An 06B roller chain links two 18-tooth sprockets 352 mm apart inside a narrow drive module, and this part takes up its wear by lifting the upper run from within the loop, halfway along. It is fixed to the inner face of a 6 mm side plate by two M6 screws from outside, 28 mm apart, in upright slots, 6.6 mm wide, that allow 40 mm of travel. The chain is 12 mm wide, its middle 18 mm from that face; with a new chain, the underside of its plates runs 15 mm above the screws at the bottom of the slots. Cross members leave 108 mm of free length. The chain pulls with up to 1,500 N in either direction, in grit and without regular oiling.

The chain slides over this part all day with little oil, so I choose acetal, milled from a block. It needs no bearing, where a sprocket on a pin would need one and a seal against grit.

At full travel the run is lifted 40 mm over a span of about 160 on each side, which takes up some 10 mm, a whole pitch. It leaves the shoe at about 14 degrees and presses on it with 2 x 1,500 x 40 / 160 = 750 N. The ends of the 60 mm top fall 6 mm in 16, about 20 degrees, so the chain never runs over an end's edge. A 30 mm radius blends them into the flat.

The shoe stands 23 mm out from the plate, which brings it under both rows of link plates. Acetal threads would creep under a tight M6, so two blind 11.5 mm holes, 13.5 deep, take knurled M6 brass inserts 12 mm long for the screws to clamp, melted in flush with the shoe's back. Over a 6.6 mm slot, a 7 mm insert would have only 0.2 mm of plate to bear on at either side. A tight screw would draw it into the slot, and the shoe could slip down under the 750 N. So the inserts are 12 mm across, as wide as an M6 washer, and bear on 2.7 mm at either side. Stock M6 inserts are mostly slimmer, so these are turned from bar. Tightened to 5 N m, each screw pulls with about 4,000 N, and at a friction of 0.15 the two hold 2 x 4,000 x 0.15 = 1,200 N. The holes are half a millimetre tighter than the inserts, which lets the knurl bite, so that the insert doesn't turn with its screw.

The model, in build123d:

```python
"""Chain shoe. Lifts the chain's upper run from within the loop. Up the side plate's slots it takes up 10 mm, a whole pitch; its screws go into brass inserts"""

from build123d import *

SIDES = (-1, 1)  # left, right
RIGHT = (1, 0, 0)
LEFT = (-1, 0, 0)
STANDING = (Align.CENTER, Align.CENTER, Align.MIN)
SHOE_L = 60
SHOE_T = 23
SHOE_H = 26
SHOE_SCREW_Y = 14
SHOE_SCREW_DOWN = 15
INSERT_D = 12  # over the knurl; it bears on the plate at both sides of a 6.6 slot
KNURL_BITE = 0.5  # by which the hole is tighter
INSERT_L = 12


def outline(corners, plane=Plane.XY):
    """A sketch through corners (u, v), or (u, v, radius) where the corner is rounded."""
    with BuildSketch() as shape:
        Polygon(*[corner[:2] for corner in corners], align=None)
        for u, v, *radius in corners:
            if radius:
                fillet(shape.vertices().sort_by_distance((u, v, 0))[0], radius[0])
    return plane * shape.sketch


def side_view(x=0):
    return Plane.YZ.offset(x)


def drill(points, way, d, depth):
    with Locations(*[Plane(point, z_dir=way) for point in points]):
        Cylinder(d / 2, depth, align=STANDING, mode=Mode.SUBTRACT)


half = SHOE_L / 2
with BuildPart() as shoe:
    extrude(outline([(-half, -6), (-half + 16, 0, 30), (half - 16, 0, 30), (half, -6), (half, -SHOE_H, 3), (-half, -SHOE_H, 3)], side_view(-SHOE_T)), SHOE_T, dir=RIGHT)
    drill([(0, k * SHOE_SCREW_Y, -SHOE_SCREW_DOWN) for k in SIDES], LEFT, INSERT_D - KNURL_BITE, INSERT_L + 1.5)

result = shoe.part
```
